Please design the lid of the sensor tower on a wafer pre-aligner. It should lie flush in the tower's top, come off with a screwdriver, and give the tower's back panel something to be screwed to along its upper edge.

Positions are x/y in mm from the unit's middle, y rearward; depths count from the tower's top. The walls' inner faces are at x ±64.8 and y 6.2, and the front corners have an inside radius of 1.2. Tabs on the walls lie 1.2 deep, with M3 nuts at ±49/13 and ±58/103.5.

The back panel is 1.2 thick, rises to the tower's top and has its outer face at y 160. Its two M3 screws come in from behind at x ±55, 8 deep.

The lid is wiped with isopropanol and carries no more than a hand. One per unit makes 300 a year.

The tabs lie 1.2 mm deep, so a lid of 1.2 mm sheet ends flush with the walls. I laser-cut it from DC01, bend one flange, tumble it and plate it with nickel.

It is 129.2 mm wide and starts at y 6.4, which leaves 0.2 mm to the walls at the sides and the front. The two front corners are rounded to 1.2 mm; square ones would run into the bends of the tower's corners. Four 3.4 mm holes over the tabs give the M3 screws 0.2 mm each way, as much as the gap.

The rear edge is bent down. The flange's outer face is at y 158.8, so the back panel lies on it and its outside comes to y 160. The panel's screws need a thread there, and the sheet alone would give 1.2 / 0.5 = 2.4 turns. Two 4.2 mm holes therefore take M3 clinch nuts. The flange ends 14 mm deep, 6 mm below their middles.

The model, in build123d:

```python
"""Tower lid. Origin on its upper face, over the middle of the base. The back panel is screwed to its flange."""

import math
from build123d import *

DOWN = (0, 0, -1)
FRONT = (0, -1, 0)
SIDES = (1, -1)


def span(size, middle=0):
    return middle - size / 2, middle + size / 2


def shifted(points, u, v):
    return [(a + u, b + v) for a, b in points]


def on_y(y, points):
    return [(x, y, z) for x, z in points]


def on_z(z, points):
    return [(x, y, z) for x, y in points]


CLEAR = {2: 2.4, 2.5: 2.9, 3: 3.4, 4: 4.5, 5: 5.5, 6: 6.6}
CLINCH = {3: (4.2, 6.3, 1.5), 4: (5.4, 7.9, 2)}  # shank, body, height
BASE_L = 320
HALF_L = BASE_L / 2
SKIN = 1.2
GAP = 0.2
TOWER_W, TOWER_Y, TOWER_TOP = 132, 5, 294
LID_FLANGE = 14
LID_FRONT_SCREW, LID_SIDE_SCREW = (49, 13), (58, 103.5)
LID_SCREWS = [(s * x, y) for s in SIDES for x, y in (LID_FRONT_SCREW, LID_SIDE_SCREW)]
BACK_SCREWS = [(s * 55, 286) for s in SIDES]


def seat(at, out, x_dir=None):
    """The place of a part whose own z axis points along out."""
    return Plane(origin=at, z_dir=out, x_dir=x_dir).location


def boss(points, along, d, length, mode=Mode.ADD):
    with Locations(*[seat(p, along) for p in points]):
        Cylinder(d / 2, length, align=(Align.CENTER, Align.CENTER, Align.MIN), mode=mode)


def bore(points, along, d, depth):
    """Through holes, or flat-bottomed ones."""
    boss(points, along, d, depth, Mode.SUBTRACT)


def prism(section, axis, limits, mode=Mode.ADD):
    """Extrudes a section between two coordinates. It is drawn in y, z for "X"; x, z for "Y"; x, y for "Z"."""
    low, high = sorted(limits)
    plane = {"X": Plane.YZ.offset(low), "Y": Plane.XZ.offset(-high), "Z": Plane.XY.offset(low)}[axis]
    extrude(plane * section, amount=high - low, dir=plane.z_dir, mode=mode)


def folded(points, t):
    """The section of a sheet whose middle runs through points; every bend has an inside radius of t."""
    points = [Vector(p) for p in points]
    ways = [(b - a).normalized() for a, b in zip(points, points[1:])]
    with BuildSketch() as section:
        with BuildLine():
            ends = []
            for side in SIDES:
                offs = [Vector(-w.Y, w.X) * (side * t / 2) for w in ways]
                here = start = points[0] + offs[0]
                for corner, a, b, off_a, off_b in zip(points[1:], ways, ways[1:], offs, offs[1:]):
                    back = 1.5 * t * math.tan(math.radians(a.get_angle(b)) / 2)
                    Line(here, corner - a * back + off_a)
                    here = corner + b * back + off_b
                    TangentArc(corner - a * back + off_a, here, tangent=a)
                Line(here, points[-1] + offs[-1])
                ends.append((start, points[-1] + offs[-1]))
            for a, b in zip(*ends):
                Line(a, b)
        make_face()
    return section.sketch


TOWER_IN = TOWER_W / 2 - SKIN

flange = HALF_L - 1.5 * SKIN
with BuildPart() as lid:
    prism(folded([(TOWER_Y + SKIN + GAP, -SKIN / 2), (flange, -SKIN / 2), (flange, -LID_FLANGE)], SKIN), "X", span(2 * (TOWER_IN - GAP)))
    bore(on_z(0, LID_SCREWS), DOWN, CLEAR[3], SKIN)
    fillet(lid.edges().filter_by(Axis.Z).group_by(Axis.Y)[0], SKIN)
    bore(on_y(HALF_L - SKIN, shifted(BACK_SCREWS, 0, -TOWER_TOP)), FRONT, CLINCH[3][0], SKIN)

result = lid.part
```
